Design the housing of a robot's left headlamp, which also fills the corner between nose and side cover. Origin: the floor at mid-robot, x forward, y left, z up. Its face lies in the plane through (392, 92, 322), (376, 122, 293) and (358, 225, 345). In it sits a 3 mm acrylic lens with corners at y, z = (95, 322), (124, 295.5), (215, 296), (233, 330) and (222, 342), and above that a 34 x 9 x 2 mm window at (140, 349). An LED board, 70 x 18 x 1.6 mm, with M3 holes 60 apart and a plug at its back, shines through the lens. The deck at z 292 has M4 threads at x 310, y 135 and 200. The nose piece ends at y 91, but ahead of x 358.5 its cheek slopes out from there at z 321 to y 121 at z 290, and ahead of x 389 its lip reaches over the housing to y 123. Beside the lip, a trim strip is bonded on the housing's top; the undersides of both follow x, z = (331, 338), (339, 336), (372, 353) and (404, 361). The side cover's edge slants from x 304 at z 293 to x 333.5 at z 343; its outer face lies in the plane through (143, 273, 361), (222, 273, 293) and (371, 225, 363). Rain and spray; 100 a year.

The lamp's face is tilted about two axes, and the lamp needs a chamber inside the shell. PA12 powder printing makes that in one piece without a tool, at 100 a year.

The outer walls are 3 mm thick. They stop 0.5 mm short of the nose piece's side, 0.7 mm short of its cheek and 0.4 to 0.9 mm short of the side cover. From y 91.5 to 123.5 the top lies 0.5 mm below the underside of the nose piece's lip; without that gap, the prints' scatter could make the two bind. The lens drops into a recess as deep as itself, with 0.4 mm of play for the print's scatter, and is bonded to a 3 mm ledge behind its edge. The small window has its own 2 mm recess.

The chamber is 15 mm deep. Lens and board take 4.6 of that, which leaves 10.4 mm for the LEDs and for their light to spread. The board screws into two M3 inserts in the chamber's floor, and a 12 x 9 mm opening between them passes the plug. A 4 mm foot takes the two deck screws. A raised rim runs above the lens. The housing's sloping top cuts the chamber's upper outer corner open, from about 10 mm behind the face; the bonded trim strip closes it.

The chamber's block stands 3 mm outside the lens's outline and the recess 0.4 mm, so round most of the lens 2.6 mm of print joins the chamber to the 3 mm front wall. A block 1 mm outside would leave only 0.6 mm, and a knock on the lens's edge could crack it there.

CAD program (CadQuery, mm):

```python
"""Left lamp housing."""

import cadquery as cq

CLEAR = {3: 3.4, 4: 4.5, 5: 5.5, 6: 6.6, 8: 9, 10: 11}
DECK_Z = 288
DECK_T = 4
DECK_TOP = DECK_Z + DECK_T
TUB_X = 358
SEAM_GAP = 0.5
SIDE_Y = 273
ARCH_Z = 293
WAIST = (143, SIDE_Y, 361)
NOSE_TIP = (371, 225, 363)
FENDER = [WAIST, (222, SIDE_Y, ARCH_Z), NOSE_TIP]
BROW_EDGE = [(331, 338), (339, 336), (372, 353), (404, 361), (430, 361)]
BROW_Y = 123  # end of the nose piece's lip
FLANK_ENDS = (-326, 304)
LAMP_FACE = [(392, 92, 322), (376, 122, 293), (358, 225, 345)]
LAMP_CHEEK = [(304, 256, ARCH_Z), (352, 236, 331), (346, 226, ARCH_Z)]
LENS = [(95, 322), (124, 295.5), (215, 296), (233, 330), (222, 342)]  # y, z
LENS_T = 3
LAMP_DEEP = 15
LAMP_MIDDLE = (172, 313)
LAMP_SCREW = 30
EYEBROW, MARKER, MARKER_AT = [(94, 338), (94, 335), (205, 343), (205, 345)], (34, 9), (140, 349)
LAMP_SCREWS = [(310, 135), (310, 200)]
NOSE_FOOT = 4
COWL_Y = 91
COWL_BACK = TUB_X + 0.5


def facet(corners):
    """The plane through three corners, facing outward."""
    a, b, c = [cq.Vector(*corner) for corner in corners]
    normal = (b - a).cross(c - a).normalized()
    if normal.dot(a - cq.Vector(0, 0, 330)) <= 0:
        normal = normal * -1
    return cq.Plane(origin=a, normal=normal)


def on_lamp(y, z):
    plane = facet(LAMP_FACE)
    n, o = plane.zDir, plane.origin
    return cq.Vector(o.x - (n.y * (y - o.y) + n.z * (z - o.z)) / n.x, y, z)


LAMP = cq.Plane(
    origin=on_lamp(*LAMP_MIDDLE),
    xDir=on_lamp(LAMP_MIDDLE[0] + 1, LAMP_MIDDLE[1]) - on_lamp(*LAMP_MIDDLE),
    normal=facet(LAMP_FACE).zDir,
)
LAMP_CORNERS = cq.selectors.ParallelDirSelector(LAMP.zDir)


def flat_on_lamp(points):
    return [LAMP.toLocalCoords(on_lamp(y, z)).toTuple()[:2] for y, z in points]


def lens_block(grow, start, depth):
    return (
        cq.Workplane(LAMP)
        .workplane(offset=start)
        .polyline(flat_on_lamp(LENS))
        .close()
        .offset2D(grow, "intersection")
        .extrude(-depth)
        .edges(LAMP_CORNERS)
        .fillet(1.5)
    )


def marker_block(grow, start, depth):
    return (
        cq.Workplane(LAMP)
        .workplane(offset=start)
        .moveTo(*flat_on_lamp([MARKER_AT])[0])
        .rect(MARKER[0] + grow, MARKER[1] + grow)
        .extrude(-depth)
        .edges(LAMP_CORNERS)
        .fillet(2)
    )


def lamp_block(inset):
    block = cq.Workplane("XY", origin=(280, COWL_Y + SEAM_GAP + inset, DECK_TOP + inset)).box(
        140, 180, 80, centered=False
    )
    for corners, more in ((LAMP_FACE, 0), (LAMP_CHEEK, 0), (FENDER, 0.5)):
        outside = (
            cq.Workplane(facet(corners))
            .workplane(offset=-inset - more)
            .rect(1200, 1200)
            .extrude(600)
        )
        block = block.cut(outside)
    return block


cheek = (378, 121, 290)

housing = (
    lamp_block(0)
    .cut(lamp_block(3))
    # the lamp's chamber, 2.6 outside the lens's recess, to join the front wall
    .union(lens_block(3, -1, LAMP_DEEP + 6))
    .union(marker_block(5, -1, 4))
    .intersect(lamp_block(0))
)

flank = (
    cq.Workplane("XZ")
    .polyline([(FLANK_ENDS[1] + 0.5, DECK_TOP), *BROW_EDGE, (BROW_EDGE[-1][0], DECK_TOP)])
    .close()
    .extrude(300, both=True)
)
housing = housing.intersect(flank)

lowered = [(x, z - SEAM_GAP) for x, z in BROW_EDGE[2:]]  # the gap under the nose piece's lip
lip = (
    cq.Workplane("XZ")
    .polyline([*lowered, (lowered[-1][0], 370), (lowered[0][0], 370)])
    .close()
    .extrude(-(BROW_Y + SEAM_GAP))
)
cowl = (
    cq.Workplane("YZ")
    .workplane(offset=COWL_BACK - 1)
    .polyline([
        (COWL_Y + SEAM_GAP, 321 + SEAM_GAP),
        (cheek[1] + SEAM_GAP, cheek[2] + SEAM_GAP),
        (COWL_Y, cheek[2]),
    ])
    .close()
    .extrude(60)
)
housing = housing.cut(lip).cut(cowl)

foot = cq.Workplane("XY", origin=(300, 124, DECK_TOP)).box(30, 87, NOSE_FOOT, centered=False)
screws = (
    cq.Workplane("XY", origin=(0, 0, DECK_TOP))
    .pushPoints(LAMP_SCREWS)
    .circle(CLEAR[4] / 2)
    .extrude(5, both=True)
)
eyebrow = (
    cq.Workplane(LAMP)
    .workplane(offset=-1)
    .polyline(flat_on_lamp(EYEBROW))
    .close()
    .extrude(3)
)
housing = housing.union(foot).cut(screws).union(eyebrow)

housing = (
    housing
    .cut(lens_block(0.4, 0, LENS_T))
    .cut(lens_block(-3, 0, LAMP_DEEP))
    .cut(marker_block(0.8, 0, 2))
)

# for M3 inserts
inserts = (
    cq.Workplane(LAMP)
    .workplane(offset=-LAMP_DEEP)
    .pushPoints([(-LAMP_SCREW, 0), (LAMP_SCREW, 0)])
    .circle(2)
    .extrude(-8)
)
plug = cq.Workplane(LAMP).workplane(offset=-LAMP_DEEP).box(12, 9, 30)  # the lamp's plug
housing = housing.cut(inserts).cut(plug)

result = housing
```
